- Backs up the middle of a tailgate, where a log may press on one spot.
- The gate is a 3 mm steel channel, 260 mm high, lying on its side with its rims pointing rearward.
- Datum: back of the channel's web, at mid-height.
- The rims' returned edges leave an opening 230 mm high. They lie 36 to 39 mm behind the web.
- Load: up to 1.9 kN on the middle of the web, pushing rearward.
- People reach and walk past behind it.
- Outdoors, in rain and mud.
- One per gate, 1,000 a year.

Without help, a 250 mm wide strip of the web would see about 320 MPa under this load, more than mild steel bears. An upright plate on edge spreads it toward the rims.

The rib is 6 mm S235, laser cut, 228 mm high, so it passes between the returned edges with 1 mm to spare at each end and is welded to the web. It is deepest at the middle, where the bending is greatest: 77 mm, tapering to 21 at the ends. There the stress is only about 20 MPa. The 13 mm of bare web left beyond each end is short enough to carry its share.

Because the middle stands out behind the rims, its point is rounded to 20 mm for hands and knees.

The part in CadQuery (millimetres):

```python
"""Gate rib."""

import cadquery as cq

LIGHT = 6
RIM, HEM = 42, 15  # the rim of every panel, and its return
GATE_H = 260
GATE_RIB_H = 80

z = GATE_H / 2 - HEM - 1
rib = (
    cq.Workplane("YZ")
    .polyline([(0, -z), (RIM / 2, -z), (GATE_RIB_H, 0), (RIM / 2, z), (0, z)])
    .close()
    .extrude(LIGHT / 2, both=True)
    .edges("|X")
    .edges(">Y")
    .fillet(20)
)

result = rib
```
